- Joins the elbow's servo cradle to the rest of a robot arm's forearm, at a right angle.
- Datum: the middle of the cradle's bolt pattern, on its flat outer floor. Two M3 screws stand 14 mm apart, across the arm.
- The cradle's floor ends 19 mm from the datum towards the forearm.
- The forearm's end face is square to that floor, 23 mm from the datum. It is flat for 48 mm across the arm and is 25 mm high. It has four M3 holes on a 14 mm circle, whose middle lies 11.5 mm from the floor's face, on the cradle's side. The heads of their screws, 6 mm wide and 1 mm high, face the cradle, whose end is 2 mm from the flange.
- Bending moment about the elbow's axis: 0.51 N m with the arm level and loaded, 1.27 N m if the servo stalls.
- Needed: 1,000 a year, for indoor use.

Two flat faces at a right angle call for one bend, so this is 2 mm aluminium 5052, laser-cut and folded, then anodised. The hole nearest the bend is drilled afterwards, as bending would pull it out of round. As drawn, its screw's head does not lie quite flat. The hole is 4.5 mm from the foot and the bend's curve takes 2 mm of that, which leaves 2.5 mm for a head of 3 mm radius, so the head's edge rides 0.06 mm up the curve. The hole must also be spot-faced 6.5 mm wide on the cradle's side, level with the flange.

The foot lies outside the cradle's floor and the flange turns down past its end. With an inner bend radius of 2 mm, the curve begins just where the floor stops, 19 mm from the datum, and the flange's outer face comes to 23 mm.

The weak section is the foot across its screws. I keep the hole in the middle of that pattern at 3.2 mm, which leaves 15.4 mm of the 25 mm width. At stall that gives 6 × 1,270 / (15.4 × 2²) = 124 MPa, against a yield of about 190. An 8 mm hole there would raise it to 180 MPa. The flange has the 8 mm hole, as the forearm's face backs it.

The part in CadQuery (millimetres):

```python
"""L bracket, drawn with its flange pointing up.

The origin is in the middle of the bend's outer corner: x = 0 is the flange's outer face, z = 0 the foot's.
The brief's datum is at (23, 0, 2), and the cradle lies on the +z side of the foot.
"""

import math
import cadquery as cq

SHEET = 2  # thickness
BEND_R = SHEET
M3_HOLE = 3.2
PATTERN_R, PATTERN_BORE = 7, 8  # standard servo horn pattern: four holes on a 14 circle
CORNER_R = 2.5
U_W = 25
L_REACH, L_FLANGE, L_FLANGE_PATTERN = 23, 26, 13.5
BEND = BEND_R + SHEET  # a bend's outer radius


def polar(radius, degrees):
    return radius * math.cos(math.radians(degrees)), radius * math.sin(math.radians(degrees))


PATTERN = [polar(PATTERN_R, 90 * k) for k in range(4)]


def horn_pattern(workplane, bore=PATTERN_BORE):
    """A middle hole and four M3 holes round it, as a cutter one sheet deep."""
    return workplane.circle(bore / 2).pushPoints(PATTERN).circle(M3_HOLE / 2).extrude(SHEET)


HORN_HOLES = horn_pattern(cq.Workplane("YZ", origin=(0, 0, L_FLANGE_PATTERN)))
BOLT_HOLES = horn_pattern(cq.Workplane("XY", origin=(L_REACH, 0, 0)), M3_HOLE)

# flange, bend and the straight part of the foot
bracket = (
    cq.Workplane("XZ")
    .moveTo(0, L_FLANGE)
    .lineTo(0, BEND)
    .tangentArcPoint((BEND, 0), relative=False)
    .lineTo(L_REACH, 0)
    .lineTo(L_REACH, SHEET)
    .lineTo(BEND, SHEET)
    .tangentArcPoint((SHEET, BEND), relative=False)
    .lineTo(SHEET, L_FLANGE)
    .close()
    .extrude(U_W / 2, both=True)
    .edges("|X and >Z")
    .fillet(CORNER_R)
)

# round end of the foot
foot_end = (
    cq.Workplane("XY")
    .moveTo(L_REACH, -U_W / 2)
    .threePointArc((L_REACH + U_W / 2, 0), (L_REACH, U_W / 2))
    .close()
    .extrude(SHEET)
)

result = (
    bracket.union(foot_end)
    .cut(BOLT_HOLES)  # a small middle hole, as the elbow's torque bends this section
    .cut(HORN_HOLES)
)
```
